Both eyelids of a robot puppy hang on one 4 mm bar, which lies in two open-topped slots. Something must close those slots, after the lids have been dropped in from above.

Origin: on the bar's axis, midway between the eyes.
- Two pillars hold the slots, at 4.9 mm to each side and 2.6 mm thick. Their flat tops lie 2.1 mm above the axis, and run from 4.4 mm ahead of it to a round boss of 4.2 mm, centred 12 mm behind it.
- Just outside the pillars, 6.35 mm from the middle, the bar thickens to hubs of 9 mm, which stand higher than the tops.
- Each pillar has a hole for a 2 mm screw, 12 mm behind the axis.
- Between the pillars an arm 4.4 mm wide swings on the bar, from 15° above the rear horizontal to 10° past upright. With its pin and link it takes up 2.7 mm to each side of the middle, out to 11.4 mm from the axis.
- A finger can hold one lid, 19.5 mm to the side of the middle, with up to 1.5 N. With the link's push, the bar then lifts with up to 4 N in the nearer slot.
- It must turn freely, without grease. The bar is acetal, and the pillars are PC-ABS.

Quantity: 30,000 a year.

The pillars' tops are level, so a flat plate 1.6 mm thick can close both slots. The plate is acetal, like the bar. That pair wears and can squeak when it runs dry under load, but the bar runs in the pillars' slots, and touches the plate only when it lifts. A plain two-part mould makes the plate with no slides.

The arm swings up through the plate's own level, so the middle has to stay open. That makes a U: two legs 2.6 mm wide on the pillars, joined by a bar of 1.2 mm at the very front, ahead of the upright arm. One piece is quicker to place than two loose straps.

The legs end in round eyes of 4.2 mm with 2.2 mm holes, 12 mm behind the axis. Their curve falls away from the pin's head, which passes close by.

The underside lies 0.1 mm above the bar, so tight screws can't pinch it. A finger on one lid doesn't load both legs alike. Its 1.5 N lifts the bar in the nearer slot with 1.5 × 24.4 / 9.8 = 3.7 N, and the link adds 0.3 N, so that leg bends by 4 N × 12 mm. On a section of 2.6 × 1.6 mm that is about 43 MPa, two thirds of the 65 MPa or so at which acetal yields.

CAD program (build123d, mm):

```python
"""Lid keeper. It closes both pillars over the lids' bar. The middle of the bar's axis lies at (0, -31, 230); the front faces -y, and up is +z."""

from build123d import *

EYE_AT = (19.5, -31, 230)
PLAY = 0.2
CLEAR = 2.2
BOSS = 4.2
LINK_T = 1.6
LID_BAR = 4
PILLAR_X, PILLAR_T, PILLAR_FRONT, PILLAR_SCREW_Y = 4.9, 2.6, -35.6, -19  # the screws' bosses stand behind the swing of the lids' pin
PILLAR_TOP = EYE_AT[2] + (LID_BAR + PLAY) / 2


def both(points):
    """A symmetric outline from its left half."""
    return [*points, *[(-x, y) for x, y in reversed(points) if x]]


with BuildPart() as keeper:
    with BuildSketch(Plane.XY.offset(PILLAR_TOP)):
        with Locations(*both([(PILLAR_X, (PILLAR_FRONT + PILLAR_SCREW_Y) / 2)])):
            Rectangle(PILLAR_T, PILLAR_SCREW_Y - PILLAR_FRONT)
        with Locations((0, PILLAR_FRONT + 0.6)):
            Rectangle(2 * PILLAR_X, 1.2)
        with Locations(*both([(PILLAR_X, PILLAR_SCREW_Y)])):
            Circle(BOSS / 2)
            Circle(CLEAR / 2, mode=Mode.SUBTRACT)
    extrude(amount=LINK_T)

result = keeper.part
```
